The fuselage of a 1.8 m electric model aircraft needs a right-hand shell, joined to its partner on the centre plane. Datum: x forward from the wing's leading edge, z up from the boom's axis. Inside are 3 mm plywood frames, up to 93.4 mm wide and between z −78.7 and 58.3, with rear faces at x 110, 2, −70, −137 and −245, and a 6 mm firewall at 316. The wing's flat underside sits at z 33 at x 0, falling 1.5° aft; the cowl starts at x 352 and is held by 2.2 mm screws from below at 345, 25 mm off centre. It also takes a 286 × 66 mm hatch from x 58, with a latch at 178 and 6 × 3 mm magnets at 331; an 11 × 24 mm switch at 23; M4 gear bolts at 25 and 90, 28 mm off centre; a glider release from −133 to −107, whose link's screws are reached through the belly from −58 to −16, up to 22 mm off centre; and a 68 × 36 mm controller at x 226, z −18. Frames take the landing loads. Two a year.

So many seats and openings on a curved shell, for two pieces a year, point to sintered PA12, which needs no mould and builds the fittings in.

The wall is 1.2 mm. Outside corners have a 7 mm radius and inside ones 9 mm, so each corner thickens to about 2.5 mm and acts as a longeron. Ribs 2.5 mm thick stand 5 mm deep on both sides of the firewall and in the long front bay, where a stringer joins them. A 2.8 mm flange stiffens the open edge under the wing.

Round the hatch the shell is 3.1 mm thick, with a 4 mm ledge, a latch catch and a magnet bracket. An 8 mm tongue laps the partner's belly from x 116 to 311, giving the seam a glue face.

Long sintered pieces vary in length, so the gear bolt openings are slots with 3 mm of extra length, and the release opening has 1.5 mm spare at each end. The thick deck round the switch has that room too: it starts at x 6.5, 1.5 mm ahead of the frame at x 2, whose top stands 0.75 mm above the deck's underside. A mere glue gap of 0.1 mm would fall 1.4 mm short of this, and a shell that comes out longer would jam there.

The part in build123d (millimetres):

```python
"""Right pod half."""

import functools
import math
from build123d import *

GLUE = 0.1  # bond line
PLAY = 0.3  # room round printed pieces
PLY = 3
THICK_PLY = 6
CHORD = 430
WING_Z, INCIDENCE = 33, 1.5
NOSE_R = 12  # radius of the wing's nose
UNDER = [(175, 10), (30, 15), (NOSE_R, 65)]  # radius and turn, from the flat underside to the nose
POD_FRONT, POD_REAR, POD_HALF, POD_WALL, POD_EDGE = 352, -245, 48, 1.2, 7
POD_COVE = 9  # the wider inside corners make four longerons
BACK_R, BACK_X, BACK_Z = 500, 115, 62  # the back is one arc, highest here
BELLY_Z, BELLY_FLAT, BELLY_R = -80, (0, 120), (700, 7000)
SIDE_FLAT, SIDE_R = (-100, 150), (1200, 5000)
COWL_SCREW = (345, 25)
HATCH_X, HATCH_W, HATCH_T, LEDGE, RIM = (58, 344), 66, 1.5, 4, 3.1
CATCH_L = 32
LATCH_X = 178
LATCH_DROP = 11
DETENT, DETENT_X, DETENT_R = 0.5, 5.6, 1.5  # how far the latch bar's arms bend to pass the pips on the catches
MAGNET, MAGNET_X, MAGNET_Y, MAGNET_DEPTH = (6, 3), 331, 22, 4.2  # two pairs hold the hatch's front edge down with about 12 N
SWITCH_X = 23
SWITCH_BODY = (11, 24, 12)
SWITCH_SCREW_Y = 17
FIREWALL_X, POD_RIB, SILL = 316, (2.5, 5), (3, 11.5)  # ribs and wing sills: thickness, width
FRAME_X = {"front": 110, "gear": 2, "saddle front": -70, "saddle rear": -137, "rear": POD_REAR}  # rear faces
NOSE_RIBS, STRINGER, STRINGER_Y = (180, 268), (1.2, 6), 16  # stiffen the battery bay
SEAM_LAP, SEAM_LAPS = 8, {-1: (116, 311), 1: (-236, -141)}  # the right half laps over the belly's seam in the front bay, the left in the rear bay
SHELL_DRIFT = 1.5  # room along the shell for the scatter of sintering
CONTROLLER, CONTROLLER_AT = (68, 36, 16), (226, -44.4, -18)
PIN_Z = -58
RELEASE_X = (-133, -107)
RELEASE_SCREWS = [(sum(RELEASE_X) / 2, y) for y in (-10.5, 10.5)]
RELEASE_BOSS = 11
LINK_OPENING = ((-58, -16), 22)  # in the belly, for the release link's screws
GEAR_BOLTS = [(x, y) for x in (25, 90) for y in (-28, 28)]
SIDES = (-1, 1)
BASE = (Align.CENTER, Align.CENTER, Align.MIN)
HANG = (Align.CENTER, Align.CENTER, Align.MAX)


def sin(angle):
    return math.sin(math.radians(angle))


def cos(angle):
    return math.cos(math.radians(angle))


def sag(run, radius):
    return radius - math.sqrt(radius**2 - run**2)


def trace(start, heading, steps, inset=0):
    """A run of tangent lines and arcs, each step a length or (radius, degrees to the left), moved to the left by inset."""
    (x, z), run = start, []
    for step in steps:
        if isinstance(step, tuple):
            r, turn = math.copysign(*step), step[1]
            cx, cz = x - r * sin(heading), z + r * cos(heading)
            marks = [(cx + r * sin(a), cz - r * cos(a), a) for a in (heading, heading + turn / 2, heading + turn)]
        else:
            marks = [(x, z, heading), (x + step * cos(heading), z + step * sin(heading), heading)]
        run.append([(u - inset * sin(a), v + inset * cos(a)) for u, v, a in marks])
        x, z, heading = marks[-1]
    return run


def backward(run):
    return [points[::-1] for points in run[::-1]]


def section(run, plane=Plane.XZ):
    """The face inside a run; gaps between its parts are closed by lines."""
    with BuildSketch(plane) as sketch:
        with BuildLine():
            for points, following in zip(run, run[1:] + run[:1]):
                if len(points) > 3:
                    Spline(*points)
                elif len(points) == 3:
                    ThreePointArc(*points)
                elif len(points) == 2:
                    Line(*points)
                if math.dist(points[-1], following[0]) > 1e-6:
                    Line(points[-1], following[0])
        make_face()
    return sketch.sketch


def strip(course, outer, thickness, plane=Plane.XZ):
    """The section of a sheet laid along a course."""
    return section(trace(*course, outer) + backward(trace(*course, outer + thickness)), plane)


def at_y(y):
    return Plane.XZ.offset(-y)


def slab(x, y, z, mode=Mode.ADD):
    """A box between pairs of coordinates."""
    with Locations((sum(x) / 2, sum(y) / 2, sum(z) / 2)):
        Box(abs(x[1] - x[0]), abs(y[1] - y[0]), abs(z[1] - z[0]), mode=mode)


def window(u, v, radius=0, mode=Mode.SUBTRACT):
    """A rectangle between pairs of coordinates, in the open sketch."""
    with Locations((sum(u) / 2, sum(v) / 2)):
        if radius:
            RectangleRounded(abs(u[1] - u[0]), abs(v[1] - v[0]), radius, mode=mode)
        else:
            Rectangle(abs(u[1] - u[0]), abs(v[1] - v[0]), mode=mode)


def both(half):
    return -half, half


def handed(part, side):
    """The piece as it is for side 1, or its mirror image for side -1."""
    if side > 0:
        return part
    with BuildPart() as other:
        mirror(part, Plane.XZ)
    return other.part


UNDER_RUN, NOSE_Z = trace((0, 0), 0, UNDER)[-1][-1]


def under_course(rear):
    return (-rear, 0), 0, [rear - UNDER_RUN, *UNDER]


WING = Pos(0, 0, WING_Z) * Rot(0, -INCIDENCE, 0)


def pod_back(x):
    return BACK_Z - sag(x - BACK_X, BACK_R)


def pod_belly(x):
    return BELLY_Z + sag(min(x - BELLY_FLAT[0], 0), BELLY_R[0]) + sag(max(x - BELLY_FLAT[1], 0), BELLY_R[1])


def pod_side(x):
    return POD_HALF - sag(min(x - SIDE_FLAT[0], 0), SIDE_R[0]) - sag(max(x - SIDE_FLAT[1], 0), SIDE_R[1])


def on_back(x):
    """A place on the pod's back, z square to it."""
    return Pos(x, 0, pod_back(x)) * Rot(0, math.degrees(math.asin((x - BACK_X) / BACK_R)), 0)


def belly_course():
    rear, front = POD_REAR - 5, POD_FRONT + 5
    tuck, chin = [math.degrees(math.asin(run / radius)) for run, radius in zip((BELLY_FLAT[0] - rear, front - BELLY_FLAT[1]), BELLY_R)]
    return (rear, pod_belly(rear)), -tuck, [(BELLY_R[0], tuck), BELLY_FLAT[1] - BELLY_FLAT[0], (BELLY_R[1], chin)]


def crown(top, bottom):
    """The layer between two depths under the pod's back, seen from the side."""
    return strip(((BACK_X + BACK_R * sin(30), BACK_Z - BACK_R * (1 - cos(30))), 150, [(BACK_R, 43)]), top, bottom - top)


def pod_body(inset, corner):
    """The pod, a little longer than it is trimmed to."""
    rear, front = POD_REAR - 5, POD_FRONT + 5
    turn = lambda run, radius: math.degrees(math.asin(run / radius))
    brow, nape = turn(front - BACK_X, BACK_R), turn(BACK_X, BACK_R)
    belly = trace(*belly_course(), inset)
    back = trace((front, pod_back(front)), 180 - brow, [(BACK_R, brow + nape), (100, -nape), -rear - 100 * sin(nape)], inset)
    waist, nose = turn(SIDE_FLAT[0] - rear + 5, SIDE_R[0]), turn(front + 5 - SIDE_FLAT[1], SIDE_R[1])
    flank = trace((rear - 5, -pod_side(rear - 5)), -waist, [(SIDE_R[0], waist), SIDE_FLAT[1] - SIDE_FLAT[0], (SIDE_R[1], nose)], inset)
    with BuildPart() as body:
        extrude(section(belly + back), POD_HALF + 5, both=True)
        extrude(section(flank + backward([[(x, -y) for x, y in points] for points in flank]), Plane.XY), 100, both=True, mode=Mode.INTERSECT)
        fillet([e for e in body.edges() if abs((e % 0.5).X) > 0.8], corner)
    return body.part


def wing_room():
    """The wing's underside and all above it."""
    with BuildPart() as room:
        extrude(WING * section(trace(*under_course(CHORD), -2 * GLUE) + [[(2 * GLUE, 80)], [(-CHORD, 80)]]), 2 * POD_HALF, both=True)
    return room.part


def hatch_plan(grow):
    with BuildSketch() as plan:
        window((HATCH_X[0] - grow, HATCH_X[1] + grow), both(HATCH_W / 2 + grow), max(3 + grow, 2), Mode.ADD)
    return plan.sketch


def hatch_layer(top, bottom, grow):
    with BuildPart() as layer:
        extrude(crown(top, bottom), POD_HALF, both=True)
        extrude(hatch_plan(grow), 100, both=True, mode=Mode.INTERSECT)
    return layer.part


CATCH_Y, CATCH_W = HATCH_W / 2 - LEDGE / 2 + 1.5, LEDGE + 2.6
COWL_FLOOR = pod_belly(POD_FRONT) + POD_WALL + PLAY
COWL_SEAT = pod_belly(COWL_SCREW[0]) - 0.6


def pod_rib(x):
    """A rib round the belly and up both sides."""
    edges = (x, 2 * pod_side(x), 40, pod_belly(x), POD_EDGE)
    with BuildPart() as rib:
        extrude(ring(*edges, POD_WALL / 2), POD_RIB[0])
        extrude(ring(*edges, POD_WALL + POD_RIB[1]), POD_RIB[0], mode=Mode.SUBTRACT)
        slab((x, x + POD_RIB[0]), both(POD_HALF), (0, 40), Mode.SUBTRACT)
        if x in NOSE_RIBS:  # the seam's lap slides in under it
            add(belly_strip(SEAM_LAPS[-1], (0, SEAM_LAP + PLAY), 0, 2 * POD_WALL + PLAY), mode=Mode.SUBTRACT)
    return rib.part


def wing_sill():
    """A flange inside the right side's top edge, which stiffens it and seats the wing."""
    waist = math.degrees(math.asin((SIDE_FLAT[0] - POD_REAR + 5) / SIDE_R[0]))
    course = (POD_REAR - 5, -pod_side(POD_REAR - 5)), -waist, [(SIDE_R[0], waist), -UNDER_RUN - SIDE_FLAT[0]]
    with BuildPart() as sill:
        extrude(strip(course, POD_WALL / 2, SILL[1], Plane.XY), WING_Z, dir=(0, 0, 1))
        split(bisect_by=Plane(WING).offset(-SILL[0]), keep=Keep.TOP)
    return sill.part


def switch_deck():
    """The back is thicker round the switch, from the gear frame to the hatch's rim."""
    with BuildPart() as deck:
        extrude(crown(POD_WALL / 2, RIM), HATCH_W / 2 + 3, both=True)
        slab((FRAME_X["gear"] + PLY + SHELL_DRIFT, HATCH_X[0] + 3), both(POD_HALF), (0, BACK_Z), Mode.INTERSECT)
    return deck.part


def belly_strip(x, y, outer, inner):
    """A strip along the belly, between two depths from its outside."""
    with BuildPart() as part:
        extrude(strip(belly_course(), outer, inner - outer, at_y(min(y))), abs(y[1] - y[0]), dir=(0, 1, 0))
        slab(x, both(POD_HALF), both(100), Mode.INTERSECT)
    return part.part


@functools.cache
def pod_shell():
    with BuildPart() as shell:
        add(pod_body(0, POD_EDGE))
        add(pod_body(POD_WALL, POD_COVE), mode=Mode.SUBTRACT)
        add([handed(wing_sill(), side) for side in SIDES])
        slab((POD_REAR, POD_FRONT), both(60), both(100), Mode.INTERSECT)
        add(wing_room(), mode=Mode.SUBTRACT)
        for x in (FIREWALL_X - GLUE - POD_RIB[0], FIREWALL_X + THICK_PLY + GLUE, *NOSE_RIBS):
            add(pod_rib(x))
        stop = POD_REAR + PLY + GLUE
        for side in SIDES:  # stringers of the battery bay, and the rear frame's stops
            add(belly_strip((FRAME_X["front"] + PLY + SHELL_DRIFT, FIREWALL_X - 1), (side * STRINGER_Y, side * (STRINGER_Y + STRINGER[0])), POD_WALL / 2, POD_WALL + STRINGER[1]))
            slab((stop, stop + PLY), (side * (pod_side(stop) - 4), side * (pod_side(stop) - 0.4)), (-15, 15))
        add([hatch_layer(POD_WALL / 2, RIM, 3), switch_deck()])
        add(hatch_layer(-1, HATCH_T + GLUE, 0.6), mode=Mode.SUBTRACT)
        add(hatch_layer(-2, 6, -LEDGE), mode=Mode.SUBTRACT)
        with Locations(*[on_back(LATCH_X) * Pos(0, y, GLUE - LATCH_DROP) for y in both(CATCH_Y)]):
            Box(CATCH_L, CATCH_W, LATCH_DROP - 2.4, align=BASE)  # catches of the latch bar
        with Locations(*[on_back(LATCH_X) * Pos(-side * DETENT_X, side * CATCH_Y, DETENT_R - DETENT - LATCH_DROP) for side in SIDES]):
            Cylinder(DETENT_R, CATCH_W - 1, rotation=(90, 0, 0))
        for side in SIDES:
            with Locations(on_back(MAGNET_X)):  # brackets of the hatch's magnets
                slab(both(MAGNET[0] / 2 + 1.5), (side * (MAGNET_Y - 5), side * (CATCH_Y + 3)), (-MAGNET_DEPTH - PLAY - MAGNET[1] - 1.3, -MAGNET_DEPTH - PLAY))
                slab(both(MAGNET[0] / 2 + 1.5), (side * (CATCH_Y - 3), side * (CATCH_Y + 3)), (-MAGNET_DEPTH - 1, -2.4))
                with Locations((0, side * MAGNET_Y, -MAGNET_DEPTH - PLAY)):
                    Cylinder(MAGNET[0] / 2 + GLUE, MAGNET[1], align=HANG, mode=Mode.SUBTRACT)
        with Locations(on_back(SWITCH_X)):
            with Locations(*[(0, y, -POD_WALL / 2) for y in both(SWITCH_SCREW_Y)]):
                Cylinder(3, 5, align=HANG)
                Hole(0.9, 7)
            Box(SWITCH_BODY[0] + 2 * PLAY, SWITCH_BODY[1] + 2 * PLAY, 10, mode=Mode.SUBTRACT)
        with Locations(*[(COWL_SCREW[0], y, COWL_SEAT) for y in both(COWL_SCREW[1])]):
            Cylinder(4, COWL_FLOOR - COWL_SEAT, align=BASE)
            Cylinder(1.25, 10, mode=Mode.SUBTRACT)
        neck = RELEASE_SCREWS[1][1] + RELEASE_BOSS / 2 + 1
        slab((RELEASE_X[0] - SHELL_DRIFT, RELEASE_X[1] + SHELL_DRIFT), both(neck), (BELLY_Z, PIN_Z), Mode.SUBTRACT)
        with BuildSketch(Plane.XY.offset(BELLY_Z)):
            window(LINK_OPENING[0], both(LINK_OPENING[1]), 8, Mode.ADD)
            with Locations(*GEAR_BOLTS):
                SlotCenterToCenter(2 * SHELL_DRIFT, 5)
        extrude(amount=10, both=True, mode=Mode.SUBTRACT)
    return shell.part


def controller_pad():
    """A flat inside the right side, where the speed controller is reached through the hatch."""
    x, y, z = CONTROLLER_AT
    with BuildPart() as pad:
        add(pod_body(POD_WALL / 2, POD_EDGE))
        slab((x - CONTROLLER[0] / 2, x + CONTROLLER[0] / 2), (-POD_HALF, y - GLUE), (z - CONTROLLER[1] / 2, z + CONTROLLER[1] / 2), Mode.INTERSECT)
    return pad.part


def ring(x, width, top, bottom, corner, inset=0):
    with BuildSketch(Plane.YZ.offset(x)) as sketch:
        window(both(width / 2 - inset), (bottom + inset, top - inset), max(corner - inset, 1), Mode.ADD)
    return sketch.sketch


side = -1

with BuildPart() as half:
    add(pod_shell())
    split(bisect_by=Plane.XZ, keep=Keep.TOP if side < 0 else Keep.BOTTOM)
    add(belly_strip(SEAM_LAPS[side], both(SEAM_LAP), POD_WALL + GLUE, 2 * POD_WALL + GLUE))  # glued to the other half
    add(belly_strip(SEAM_LAPS[side], (side * 0.5, side * SEAM_LAP), POD_WALL / 2, 1.5 * POD_WALL))
    if side < 0:
        add(controller_pad())

result = half.part
```
